In a robotic mower the cutter motor must hang above the grass, sealed from below, in a housing that slides 5 mm up and down from its middle position. Take the motor's mounting face as z = 0, z up. The motor is 52 mm across and 62 long, with a 25 mm pilot 1.8 deep, three M4 holes on a 40 mm circle and a 10 mm shaft with a 10 x 22 x 7 lip seal; the blade hub begins at z = -12.5. The guide tube's bore grows from 80.8 mm at z = 3 to 81.9 at z = 52.5, a rubber wiper on the tube's top seals against the housing's outside, and two 8 mm posts stand at (0, ±58). A lid closes the housing at z = 83.5 with four 2.9 mm screws on a radius of 46.5, and a blade guard hangs at z = -3 from three 3.9 mm screws on a radius of 32. Expect 40 N of lifting force, wet clippings and 20,000 pieces a year.

One piece has to locate motor, seal, guard and guide on one axis, and a moulding does that without any machining. I choose glass-filled PP, because it is stiff and wet grass doesn't swell it.

- **Slide:** the outside is 80 mm at the foot and widens by 0.6 degrees a side. That is both the mould's draft and the guide's taper, and leaves about 0.35 mm all round.
- **Turning:** two ears on the 3 mm top flange ride on the posts in 8.35 mm holes.
- **Walls:** 2.5 mm, over a 3 mm floor. The bore leaves about 12 mm round the motor, enough for the guard's 8 mm screw bosses, which clear the motor by 2 mm.
- **Seal:** the motor's pilot and the 22 mm seal seat follow one another in the floor, so the shaft runs true in its lip. Their boss ends at z = -10.5, 2 mm above the blade hub. The three motor screws pass through the floor from below, so each needs a bonded seal under its head.
- **Screws:** all bosses are drafted, with pilot holes for thread-forming screws.

The part in build123d (millimetres):

```python
"""Motor cup. Holds the cutter's motor and slides in the guide tube. Here z = 0 is the ground, with the cup in its middle position; the motor's mounting face lies at z = 59.5"""

import math
from build123d import *

SIDES = (-1, 1)
LEAD_IN = 0.6  # chamfer at the mouth of a seat or bore
BOSS_D, PILOT_D, CLEAR_D = 8.4, 3.1, 4.4  # boss and pilot hole for thread-forming screws 3.9; clearance hole for the motor's M4 screws
SMALL_BOSS_D = 6.4
SMALL_PILOT_D = 2.3
SEAL_D, SEAL_W = 22, 7  # lip seals DIN 3760
GUARD_Z = 54
GUARD_T = 2.5
CUP_Z = GUARD_Z + GUARD_T
CUP_D, CUP_WALL, CUP_FLOOR, CUP_TOP = 80, 2.5, 3, 143
CUP_DRAFT = 0.6
CUP_FLANGE_T = 3
CUP_SCREW_R, GUARD_SCREW_R = 46.5, 32
GUIDE_Y, GUIDE_D = 58, 8
CUT_MOTOR_PCD = 40
CUT_MOTOR_PILOT = 25


def tan(degrees):
    return math.tan(math.radians(degrees))


def polar(r, degrees):
    return r * math.cos(math.radians(degrees)), r * math.sin(math.radians(degrees))


def both(half):
    """A symmetric outline, from the corners of its half at +y."""
    return [*half, *((x, -y, r) for x, y, r in reversed(half))]


def oblong(x0, x1, half, r=0):
    return both([(x0, half, r), (x1, half, r)])


def outline(corners, grow=0):
    """The face within corners (x, y, radius), larger by grow all round."""
    points = [Vector(x, y) for x, y, _ in corners]
    hand = math.copysign(1, sum(a.cross(b).Z for a, b in zip(points, points[1:] + points[:1])))
    runs = []
    for before, p, after, (*_, r) in zip(points[-1:] + points, points, points[1:] + points[:1], corners):
        u, v = (p - before).normalized(), (after - p).normalized()
        p += (u + v).cross(Vector(0, 0, hand)) * (grow / (1 + u.dot(v)))
        r = r and max(r + grow * math.copysign(1, hand * u.cross(v).Z), 0.2)
        half_turn = math.radians(u.get_angle(v)) / 2
        reach = r * math.tan(half_turn)
        runs.append((p - u * reach, p + (v - u).normalized() * r * (1 / math.cos(half_turn) - 1), p + v * reach) if r else (p,))
    edges = []
    for run, following in zip(runs, runs[1:] + runs[:1]):
        edges += [Edge.make_three_point_arc(*run)] if len(run) > 1 else []
        edges.append(Edge.make_line(run[-1], following[0]))
    return Face(Wire(edges))


def block(corners, z0, z1, grow=0, draft=1):
    """An outline at z0, drawn to z1, toward which it narrows by the draft."""
    face = outline(corners, grow).moved(Pos(0, 0, z0))
    if not draft:
        return Solid.extrude(face, (0, 0, z1 - z0))
    far = outline(corners, grow - abs(z1 - z0) * tan(draft)).moved(Pos(0, 0, z1))
    return Solid.make_loft([face.outer_wire(), far.outer_wire()], ruled=True)


def post(d, z0, z1, draft=0):
    """A boss or hole of diameter d at z0, narrowing toward z1 by the draft."""
    plane, h = Plane((0, 0, z0), x_dir=(1, 0, 0), z_dir=(0, 0, z1 - z0)), abs(z1 - z0)
    return Solid.make_cone(d / 2, d / 2 - h * tan(draft), h, plane) if draft else Solid.make_cylinder(d / 2, h, plane)


def mouth(d, z, way, size=LEAD_IN):
    """The lead-in of a bore of diameter d, which opens at z and runs up (1) or down (-1)."""
    return post(d + 2 * size, z, z + way * (size + 0.2), 45)


CUT = Mode.SUBTRACT
PILOT_DEPTH = 2
MOTOR_Z = CUP_Z + CUP_FLOOR
CUT_SEAL_Z = MOTOR_Z - PILOT_DEPTH - SEAL_W
CUP_RIM_R = CUP_SCREW_R + 3.5
CUP_SCREWS = [polar(CUP_SCREW_R, 45 + 90 * k) for k in range(4)]
GUARD_SCREWS = [polar(GUARD_SCREW_R, 60 + 120 * k) for k in range(3)]
MOTOR_SCREWS = [polar(CUT_MOTOR_PCD / 2, 120 * k) for k in range(3)]

flange = CUP_TOP - CUP_FLANGE_T
with BuildPart() as cup:
    add(post(CUP_D, CUP_Z, CUP_TOP, -CUP_DRAFT))
    chamfer(cup.edges().group_by(Axis.Z)[0], 1)
    add(post(2 * CUP_RIM_R, CUP_TOP, flange, 1))
    add(block(oblong(-9, 9, GUIDE_Y + 9, 8.5), CUP_TOP, flange))
    with Locations(*CUP_SCREWS):
        add(post(SMALL_BOSS_D, flange, CUP_TOP - 11, 1))
        add(post(SMALL_PILOT_D + 0.05, CUP_TOP, CUP_TOP - 9, 0.5), mode=CUT)
    with Locations(*[(0, s * GUIDE_Y) for s in SIDES]):
        add(post(GUIDE_D + 0.35, flange, CUP_TOP) + mouth(GUIDE_D + 0.35, flange, 1), mode=CUT)
    add(post(CUP_D - 2 * CUP_WALL, MOTOR_Z, CUP_TOP, -CUP_DRAFT), mode=CUT)
    with Locations(*GUARD_SCREWS):
        add(post(BOSS_D - 0.4, MOTOR_Z, CUP_Z + 14.5, 1))
        add(post(PILOT_D + 0.1, CUP_Z, CUP_Z + 12, 0.5), mode=CUT)
    add(post(SEAL_D + 7, CUP_Z, CUT_SEAL_Z - 1.5, 4))
    add(post(CUT_MOTOR_PILOT + 0.15, MOTOR_Z, MOTOR_Z - PILOT_DEPTH), mode=CUT)
    add(post(SEAL_D, MOTOR_Z, CUT_SEAL_Z), mode=CUT)
    add([mouth(CUT_MOTOR_PILOT + 0.15, MOTOR_Z, -1, 0.4), mouth(SEAL_D, MOTOR_Z - PILOT_DEPTH, -1)], mode=CUT)
    add(post(SEAL_D - 8, CUT_SEAL_Z, CUT_SEAL_Z - 2), mode=CUT)
    with Locations(*MOTOR_SCREWS):
        add(post(CLEAR_D, CUP_Z, MOTOR_Z), mode=CUT)

result = cup.part
```
